We need the rear end of a servo motor: it holds the floating bearing and encloses the winding's end. Datum is the core's rear face; angles start at horizontal, counter-clockwise from the rear.
- Core: octagon, 170 mm across. Four 9 mm rod ends, 5 long, tapped M6, at radius 84.5, 22.5° + 90° steps.
- End turns: 146 across, 28 deep; keep 3 mm clear. Leads need the space up to 66.
- Bearing liner, 68.08 × 21, at 66 to 87; a 51 × 61 wave spring bears behind the bearing.
- Cap on a face at 92: M5 at radius 84.5, 67.5° + 90° steps. Encoder, driven through the wall: M4 at radius 57, 22.5° and 202.5°.
- Thermostat leads: 10 mm grommet at radius 65, 0°.
- Power receptacle on top at 66: M3 on a 31.75 square, barrel 31.8. M5 earth screw inside.

Bearing load 1.4 kN. Coolant outside. 4,000 a year.

Walls of about 3.8 mm at the open end and 4,000 pieces a year suit pressure die casting in A380, with a slide for the connector block.

The die parts at station 70, the widest place. Four corner pockets begin there and take the core bolts' heads, so the screws are 80 mm long instead of running the full depth.

The bearing hub stands inward from a 5 mm rear wall, stiffened by eight ribs. A 50 mm bore leaves a floor for the wave spring and lets the shaft's tail through. The liner's seat is turned to 68 mm, which gives 0.08 mm of interference.

The earth boss is as high as the hub, so one facing cut does both and leaves bare metal under the lug. Reamed 9 mm seats for the rod ends centre the bracket on the core.

CAD program (CadQuery, mm):

```python
"""Rear bracket.

Z = 0 is the core's rear face; Z runs toward the rear, and Y up to the receptacle.
FRONT_AT, CORE_AT, REAR_AT and the receptacle's "at" are stations behind the motor's front flange face; less REAR_AT, they give Z.
"""

import math
import cadquery as cq

ACROSS = 170  # octagon, across flats
BOLT_R = 84.5  # all body bolts stand in the octagon's corners
TIE_ANGLE, BOLT_ANGLE = 22.5, 67.5
STOCK = 0.6
BREAK = 0.5  # lead-in on bores and spigots
M6_CLEAR = 6.6
PITCH = {3: 0.5, 4: 0.7, 5: 0.8, 6: 1.0}
RIB, RIB_DRAFT = 3, 1.5
BOLT_BOSS = (77, 11, 18, 4, 3)
POCKET = (77.5, 14, 15, 6, 4)
POCKET_BACK = (73.5, 18, 25, 7, 3)
HOUSING_L = 97
FRONT_AT, FRONT_L = HOUSING_L, 35
CORE_AT = FRONT_AT + FRONT_L
CORE_L = 150
SHEET_CORNER = 2
TIE_END_D = 9
TIE_OUT = 5
REAR_AT, REAR_L, REAR_PARTING, REAR_CREST = CORE_AT + CORE_L, 92, 70, 171
REAR_DRAFT, PARTING_STEP = 0.6, 0.2
REAR_ROOM, REAR_WALL, REAR_HUB_AT, REAR_HUB_D = 162, 5, 66, 78
REAR_BORE, GROMMET_R, GROMMET_D = 50, 65, 10
EARTH_R, EARTH_ANGLE, EARTH_BOSS_D = 58, 180, 11
CAP_TAP, BASE_TAP, EARTH_TAP, PAD_TAP = 13, 12, 12, 9
REAR_PINS_MEET, BOSS_AT, CAP_BOSS_D, SMALL_BOSS_D = 38, 74, 11, 9
BLOCK_TOP = 100
BLOCK_DRAFT = 1.5
PORT_DEPTH = 24
POWER_PLUG = dict(at=348, pad=BLOCK_TOP, square=41.3, holes=31.75, shell=34.9, mouth=31.4, high=19, barrel=31.8, below=10, port=35.5, pin=3.6)
REAR_SEAT_D = 68
LEAF_R = 57
LEAF_ANGLE = 22.5


def tan(angle):
    return math.tan(math.radians(angle))


def polar(r, angle):
    return r * math.cos(math.radians(angle)), r * math.sin(math.radians(angle))


def square_of(pitch):
    return [(x * pitch / 2, y * pitch / 2) for x, y in ((-1, -1), (1, -1), (1, 1), (-1, 1))]


def rounded_corner(before, point, after):
    """Where the arc that rounds a corner (x, y, radius) starts, has its middle and ends; a plain corner stays one point."""
    corner = cq.Vector(*point[:2])
    if len(point) < 3:
        return [corner]
    a, b = ((cq.Vector(*p[:2]) - corner).normalized() for p in (before, after))
    half = math.acos(a.dot(b)) / 2
    reach, depth = point[2] / math.tan(half), point[2] / math.sin(half) - point[2]
    return [corner + a * reach, corner + (a + b).normalized() * depth, corner + b * reach]


def outline(points, workplane):
    """A closed wire through (x, y) or (x, y, corner radius)."""
    corners = [rounded_corner(points[k - 1], p, points[(k + 1) % len(points)]) for k, p in enumerate(points)]
    path = workplane.moveTo(corners[0][0].x, corners[0][0].y)
    for k, corner in enumerate(corners):
        if k:
            path = path.lineTo(corner[0].x, corner[0].y)
        if len(corner) == 3:
            path = path.threePointArc(corner[1], corner[2])
    return path.close()


def turned_by(points, angle):
    c, s = polar(1, angle)
    return [(x * c - y * s, x * s + y * c, *rest) for x, y, *rest in points]


def mirrored(points):
    """An outline that is symmetric about X, from its upper half."""
    return [(x, -y, *rest) for x, y, *rest in points] + points[::-1]


def section(points):
    """Half an axial section through (radius, z), to be revolved."""
    return outline(points, cq.Workplane("XZ"))


def inside_edges(part, where, kink=0.5):
    """The inside corners of a part whose middles pass a test of (x, y, z); kink is the sine of the least angle that counts."""
    solid, found = part.solids().val(), []
    for edge in solid.Edges():
        middle = edge.positionAt(0.5)
        if not where(*middle.toTuple()):
            continue
        faces = edge.ancestors(solid, "Face").Faces()
        if len(faces) == 2:
            a, b = (face.normalAt(middle) for face in faces)
            # Beside an inside corner, a step out of one face and into the other stays in the material
            if a.cross(b).Length > kink and solid.isInside(middle + (a - b) * 0.01):
                found.append(edge)
    return found


def octagon_points(across, corner, at_ties=None):
    """The body's outline. Its corners at the tie rods may be indented, for a pocket or a boss."""
    tip, points = across / 2 / math.cos(math.pi / 8), []
    for k in range(8):
        shape = [(tip, 0, corner)]
        if at_ties and k % 2 == 0:
            reach, foot, mouth, foot_r, mouth_r = at_ties
            shape = mirrored([(tip - mouth / 2 * tan(22.5), mouth / 2, mouth_r), (reach, foot / 2, foot_r)])
        points += turned_by(shape, TIE_ANGLE + 45 * k)
    return points


def octagon(across, corner, z=0, at_ties=None):
    return outline(octagon_points(across, corner, at_ties), cq.Workplane("XY", origin=(0, 0, z)))


def around(r, count, angle, z=0):
    """Places on a circle about the axis, the first at that angle."""
    return cq.Workplane("XY", origin=(0, 0, z)).polarArray(r, angle, 360, count)


def earth_place(z=0):
    return cq.Workplane("XY", origin=(0, 0, z)).pushPoints([polar(EARTH_R, EARTH_ANGLE)])


def at_each(places, tool):
    return places.eachpoint(lambda loc: tool.val().moved(loc), True)


def tap_drill_depth(size, depth):
    return depth + 3 * PITCH[size]


def tapped_hole(size, depth):
    """A blind metric thread that runs down from z = 0, with its mouth and the drill's point."""
    core, deep = (size - PITCH[size]) / 2, tap_drill_depth(size, depth)
    return section([
        (0, 0), (size / 2 + 0.2, 0), (size / 2, -0.2), (size / 2, -depth), (core, -depth), (core, -deep), (0, -deep - core / tan(70)),
    ]).revolve()


def core_pin(d, start, end):
    """A cored hole from its mouth at start to its small end, with the draft that a pin of that length needs."""
    fall = abs(end - start) * tan(9.5 / math.sqrt(abs(end - start)))
    return section([(0, start), (d / 2, start), (d / 2 - fall, end), (0, end)]).revolve()


def dowel_seat():
    """The reamed seat for a tie rod's end, down from z = 0."""
    r, depth = TIE_END_D / 2, TIE_OUT + 1
    return section([(0, 0), (r + 0.3, 0), (r, -0.3), (r, -depth), (0, -depth - r / tan(59))]).revolve()


def facing_front(tool):
    """A tool that ran down from z = 0, turned over to run up."""
    return tool.rotate((0, 0, 0), (1, 0, 0), 180)


def pad_plane(plug, piece_at, lift=0):
    """The face that a receptacle sits on, in the coordinates of the piece that starts at that station."""
    return cq.Workplane("ZX", origin=(0, plug["pad"] + lift, plug["at"] - piece_at))


def connector_block(plug, piece_at, foot, stock):
    """The raised block under a receptacle, as cast."""
    side = plug["square"] + 2 * (plug["pad"] - foot) * tan(BLOCK_DRAFT)
    corners = [(x, y, 3.5) for x, y in square_of(side)]
    return outline(corners, pad_plane(plug, piece_at, foot - plug["pad"])).extrude(plug["pad"] - foot + stock, taper=BLOCK_DRAFT)


def connector_port(plug, piece_at, stock):
    """The cored way for the leads under a receptacle."""
    return (
        pad_plane(plug, piece_at, stock)
        .circle(plug["port"] / 2 + (plug["below"] + stock) * tan(2))
        .extrude(-PORT_DEPTH - stock, taper=2)
    )


def ribs(r0, r1, z, height):
    """Eight radial ribs toward the octagon's corners, standing on z."""
    length, fall = r1 - r0, 2 * abs(height) * tan(RIB_DRAFT)
    rib = (
        cq.Workplane("XY")
        .rect(length, RIB + fall)
        .workplane(offset=height)
        .rect(length - fall, RIB)
        .loft()
    )
    return at_each(around((r0 + r1) / 2, 8, TIE_ANGLE, z), rib)


def rear_bracket_casting():
    floor, seat_r = REAR_L - REAR_WALL, REAR_SEAT_D / 2
    step, hub_at = REAR_PARTING - 5, REAR_HUB_AT - STOCK

    # Shell: the die parts where the bolt pockets begin
    part = octagon(REAR_CREST, SHEET_CORNER + 1, REAR_PARTING).extrude(-REAR_PARTING - STOCK, taper=REAR_DRAFT)
    back = octagon(REAR_CREST - 2 * PARTING_STEP, SHEET_CORNER + 1, REAR_PARTING, POCKET)
    part = part.union(back.extrude(REAR_L + STOCK - REAR_PARTING, taper=1.5))
    part = part.union(connector_block(POWER_PLUG, REAR_AT, ACROSS / 2 - 2, STOCK))

    # Room for the end turns and leads
    part = part.cut(octagon(REAR_ROOM, 3, -STOCK, BOLT_BOSS).extrude(step + STOCK, taper=1))
    inner = REAR_ROOM - 2 * (step + STOCK) * tan(1)
    room = octagon(inner, 3 - (REAR_ROOM - inner) / 2, step, POCKET_BACK)
    hollow = room.extrude(floor - step, taper=2).faces(">Z").edges().fillet(1.5)
    part = part.cut(hollow)
    part = part.cut(connector_port(POWER_PLUG, REAR_AT, STOCK))

    # Bearing hub, ribs, and bosses for the cap, the encoder and the earth screw
    hub = section([
        (0, hub_at), (REAR_HUB_D / 2 - 0.5, hub_at), (REAR_HUB_D / 2, floor, 2), (REAR_HUB_D / 2 + 3, floor), (REAR_HUB_D / 2 + 3, floor + 1), (0, floor + 1),
    ]).revolve()
    part = part.union(hub)
    part = part.union(ribs(seat_r + 2, POCKET[0] - 1, floor + 1, -14))
    for places, d in (
        (around(LEAF_R, 2, LEAF_ANGLE, floor + 1), SMALL_BOSS_D),
        (around(BOLT_R, 4, BOLT_ANGLE, floor + 1), CAP_BOSS_D),
    ):
        part = part.union(places.circle(d / 2).extrude(BOSS_AT - floor - 1, taper=2))
    part = part.union(earth_place(floor + 1).circle(EARTH_BOSS_D / 2).extrude(hub_at - floor - 1, taper=2))
    corners = inside_edges(part, lambda x, y, z: z > REAR_PARTING + 2 and math.hypot(x, y) < POCKET[0] + 0.5 and y < POCKET[0] - 1.5)
    part = part.newObject(corners).fillet(0.8)
    part = part.cut(section([
        (0, hub_at), (seat_r - STOCK, hub_at), (seat_r - STOCK - 0.6, floor - STOCK, 1), (REAR_BORE / 2 - STOCK, floor - STOCK),
        (REAR_BORE / 2 - STOCK - 0.3, REAR_L + STOCK), (0, REAR_L + STOCK),
    ]).revolve())

    # Cored holes
    part = part.cut(at_each(around(BOLT_R, 4, TIE_ANGLE), core_pin(TIE_END_D - 0.7, -STOCK, TIE_OUT)))
    for z in (TIE_OUT, REAR_PARTING):
        part = part.cut(at_each(around(BOLT_R, 4, TIE_ANGLE), core_pin(M6_CLEAR - 0.5, z, REAR_PINS_MEET)))
    part = part.cut(at_each(around(BOLT_R, 4, BOLT_ANGLE), core_pin(3.7, REAR_L + STOCK, REAR_L - CAP_TAP + 3)))
    part = part.cut(at_each(earth_place(), core_pin(3.9, hub_at, REAR_HUB_AT + EARTH_TAP - 3)))
    part = part.cut(at_each(earth_place(), core_pin(EARTH_BOSS_D - 4, REAR_L + STOCK, floor - 3)))
    return part


floor, seat_r, faced_r = REAR_L - REAR_WALL, REAR_SEAT_D / 2, EARTH_R + EARTH_BOSS_D / 2
part = rear_bracket_casting().intersect(cq.Workplane("XY").box(300, 300, REAR_L, centered=(True, True, False)))

# The liner's seat; hub and earth boss are faced in one cut and stay free of paint
part = part.cut(section([
    (0, REAR_HUB_AT - 2), (faced_r, REAR_HUB_AT - 2), (faced_r, REAR_HUB_AT), (seat_r + 1, REAR_HUB_AT), (seat_r, REAR_HUB_AT + 1),
    (seat_r, floor), (REAR_BORE / 2, floor), (REAR_BORE / 2, REAR_L - BREAK), (REAR_BORE / 2 + BREAK, REAR_L), (0, REAR_L),
]).revolve())

part = part.cut(around(BOLT_R, 4, TIE_ANGLE).circle(M6_CLEAR / 2).extrude(REAR_PARTING))
part = part.cut(at_each(around(BOLT_R, 4, TIE_ANGLE), facing_front(dowel_seat())))

part = part.cut(at_each(around(BOLT_R, 4, BOLT_ANGLE, REAR_L), tapped_hole(5, CAP_TAP)))
part = part.cut(at_each(around(LEAF_R, 2, LEAF_ANGLE, REAR_L), tapped_hole(4, BASE_TAP)))
part = part.cut(cq.Workplane("XY", origin=(GROMMET_R, 0, REAR_L)).circle(GROMMET_D / 2).extrude(-REAR_WALL))
part = part.cut(at_each(earth_place(REAR_HUB_AT), facing_front(tapped_hole(5, EARTH_TAP))))

part = part.cut(pad_plane(POWER_PLUG, REAR_AT).box(60, 60, 5, centered=(True, True, False)))
part = part.cut(at_each(pad_plane(POWER_PLUG, REAR_AT).pushPoints(square_of(POWER_PLUG["holes"])), tapped_hole(3, PAD_TAP)))

result = part
```
